- Job: cover a motor's terminal box, keep out dust and hose water (IP55), and keep fingers from terminals at up to 380 V. It comes off only with a tool.
- Box: rim 98 mm square, with four M5 threads on an 87 mm square, centred. The inner sides of the rim lie 3 mm in, and 6 mm in on the cable side.
- Seal: a rubber gasket, 2 mm thick, lies on the rim and passes inside the screws. It should be squeezed by 10 to 25%, however hard the fitter tightens.
- Live studs end 7 mm below the rim.
- The cover must be earthed through its screws.
- Room above the rim: 30 mm. To the sides, 10 mm beyond the box.
- Quantity: 20,000 a year.

The cover must be stiff between its corner screws, or the gasket opens in the middle of each side. I die cast it in A380, 3 mm thick, with a raised deck 76 mm wide that runs from end to end between the screws. The deck is hollow underneath, which keeps its wall near 3 mm, and its step stiffens the plate. A recess, 65 x 29 mm, lies in its top and leaves 1.8 mm of wall there.

In the four corners, lands stand 1.6 mm down from the underside. They meet the box before the screws can crush the rubber, and fix the squeeze at 20%. The metal contact also carries the clamping force.

A skirt hangs 3.5 mm down, 1.9 mm past the rim, and sheds water away from the joint. It clears the box by 0.7 mm a side at its edge, so the lid drops on easily.

The screw holes are cast, tapering from 6 to 5.5 mm, and need no drilling. Serrated washers bite through the paint to earth the lid.

CAD program (FreeCAD, mm):

```python
"""Lid. z points up from the underside of the plate, which lies 1.6 mm above the box's rim."""

import math

import FreeCAD as App
import Part
from FreeCAD import Vector

BOX_W = 98
GLAND_WALL = 6
LID_SCREWS = 87
STOP_R = 4.2
LID_W, LID_T, LID_SKIRT, DECK_W, DECK_H = 103.5, 3, 3.5, 76, 1.5
RECESS_L, RECESS_W = 65, 29
GASKET_GAP = 1.6
M5_CLEAR = 5.5


def square(pitch):
    return [(u * pitch / 2, v * pitch / 2) for u, v in ((-1, -1), (1, -1), (1, 1), (-1, 1))]


def rounded_rectangle(length, width, radius, z):
    x, y = length / 2 - radius, width / 2 - radius
    centres = [(x, y), (-x, y), (-x, -y), (x, -y)]
    arcs = [
        Part.makeCircle(radius, Vector(cx, cy, z), Vector(0, 0, 1), 90 * i, 90 * (i + 1))
        for i, (cx, cy) in enumerate(centres)
    ]
    edges = []
    for i, arc in enumerate(arcs):
        following = arcs[(i + 1) % 4]
        edges += [arc, Part.makeLine(arc.Vertexes[-1].Point, following.Vertexes[0].Point)]
    return Part.Wire(edges)


def tapered_block(length, width, radius, z, height, taper):
    """Rounded block that narrows from z to z + height; a negative height goes down."""
    inset = abs(height) * math.tan(math.radians(taper))
    start = rounded_rectangle(length, width, radius, z)
    end = rounded_rectangle(length - 2 * inset, width - 2 * inset, radius - inset, z + height)
    return Part.makeLoft([start, end], True, True)


def lid_outside():
    lid = tapered_block(LID_W, LID_W, 5, -LID_SKIRT, LID_SKIRT + LID_T, 2.5)
    top_edges = [e for e in lid.Edges if e.CenterOfMass.z > LID_T - 0.01]
    lid = lid.makeFillet(0.6, top_edges)
    # raised deck, from end to end between the screws
    deck = tapered_block(LID_W - 2, DECK_W, 2, LID_T, DECK_H, 30)
    lid = lid.fuse(deck).removeSplitter()
    recess = tapered_block(RECESS_L, RECESS_W, 4, LID_T + DECK_H, -1.2, 20)
    return lid.cut(recess)


def lid_inside():
    room = tapered_block(BOX_W + 1.4, BOX_W + 1.4, 5, -LID_SKIRT, LID_SKIRT, 5)
    # the deck is hollow
    hollow = tapered_block(BOX_W - 2 * GLAND_WALL, DECK_W - 2 * LID_T, 5, 0, DECK_H, 30)
    room = room.fuse(hollow).removeSplitter()
    # lands in the corners
    land = tapered_block(4 * STOP_R, 4 * STOP_R, STOP_R, 0, -GASKET_GAP, 2)
    for x, y in square(LID_SCREWS + 2 * STOP_R):
        room = room.cut(land.translated(Vector(x, y, 0)))
    holes = [
        Part.makeCone(3, M5_CLEAR / 2, GASKET_GAP + LID_T, Vector(x, y, -GASKET_GAP))
        for x, y in square(LID_SCREWS)
    ]
    return room.multiFuse(holes).removeSplitter()


result = lid_outside().cut(lid_inside()).removeSplitter()
Part.show(result)
```
